- With the power off, an operator turns a rotary stage by hand at the rear of its motor. This is the part that the fingers hold.
- Shaft: 6.35 mm in diameter, standing 19 mm out of the motor's rear face, with a flat 0.5 mm deep over its outer 15 mm.
- Turning the empty stage takes about 0.1 N m. The fingers should need no more than 10 N.
- The motor is 56.4 mm square. The shaft's axis is 30 mm above the bench, and fingers must fit under it.
- The part spins with the motor at up to 750 rpm, so nothing on it may catch a sleeve.
- Up to 50 mm is free behind the motor.
- Indoor use, 400 a year.

0.1 N m at 10 N needs a radius of at least 10 mm. I make the grip 27 mm across, which brings the force down to 7.4 N and leaves 16.5 mm to the bench for the fingers. The 0.1 N m is an estimate, so the force should be measured.

The knob also spins under power, so it is round, without a crank. Twelve flutes only 1 mm deep give grip. They are milled with a 6 mm cutter and run out at both ends of the 14 mm grip. The grip's edges are chamfered 1 mm.

A neck 16 mm in diameter and 10 mm long carries an M4 hole for a set screw that bears on the shaft's flat. Its wall gives the screw 4.8 mm of thread. The bore is 6.39 mm and 17 mm deep, so the shaft enters 15 mm without bottoming when the knob is 4 mm off the motor. Nothing stops the knob there, and pushed home it would stand only 2 mm off, so it is set with a 4 mm spacer before the screw is tightened.

It is turned from 6061-T6 bar, tumbled and anodised.

CAD program (build123d, mm):

```python
"""Knob. z = 0 is the neck's end, 4 mm off the motor's rear face; z points away from the motor."""

from math import cos, radians, sin, tan
from build123d import *

POINT = 140  # carbide drills
EDGE = 0.5
SLIP = 0.04  # play of the bore on the shaft, on the diameter
REAR_D = 6.35
KNOB_D = 27
KNOB_GRIP = 14
NECK_D = 16
NECK_LEN = 10
KNOB_EDGE = 1
FLUTES, FLUTE_D, FLUTE_DEPTH = 12, 6, 1
KNOB_BORE_DEPTH = 17


def polar(r, angle):
    return r * cos(radians(angle)), r * sin(radians(angle))


def facing(at, way):
    """A place whose z axis points along way."""
    return Plane(at, z_dir=way).location


def turned(profile):
    """A solid of revolution about z, from (diameter, z) corners."""
    with BuildPart() as part:
        with BuildSketch(Plane.XZ):
            Polygon(*[(d / 2, z) for d, z in profile], align=None)
        revolve(axis=Axis.Z)
    return part.part


def drilled(d, depth):
    """A drilled hole with its point, below z = 0."""
    return turned([(0, 0), (d, 0), (d, -depth), (0, -depth - d / 2 / tan(radians(POINT / 2)))])


def on_rim(d, angle, z):
    return facing((*polar(d / 2, angle), z), (*polar(1, angle), 0))


KNOB_LEN = NECK_LEN + KNOB_GRIP
KNOB_RIM = [(NECK_D - 2 * EDGE, 0), (NECK_D, EDGE), (NECK_D, NECK_LEN - KNOB_EDGE), (NECK_D + 2 * KNOB_EDGE, NECK_LEN), (KNOB_D - 2 * KNOB_EDGE, NECK_LEN),
            (KNOB_D, NECK_LEN + KNOB_EDGE), (KNOB_D, KNOB_LEN - KNOB_EDGE), (KNOB_D - 2 * KNOB_EDGE, KNOB_LEN)]
FLUTE_R = KNOB_D / 2 + FLUTE_D / 2 - FLUTE_DEPTH
KNOB_BORE = REAR_D + SLIP

with BuildPart() as knob:
    add(turned([(0, 0), *KNOB_RIM, (0, KNOB_LEN)]))
    with PolarLocations(FLUTE_R, FLUTES):
        Hole(FLUTE_D / 2)
    add(drilled(KNOB_BORE, KNOB_BORE_DEPTH), rotation=(180, 0, 0), mode=Mode.SUBTRACT)
    with Locations(on_rim(NECK_D, 0, NECK_LEN / 2)):
        Hole(4 / 2, NECK_D / 2)

result = knob.part
```
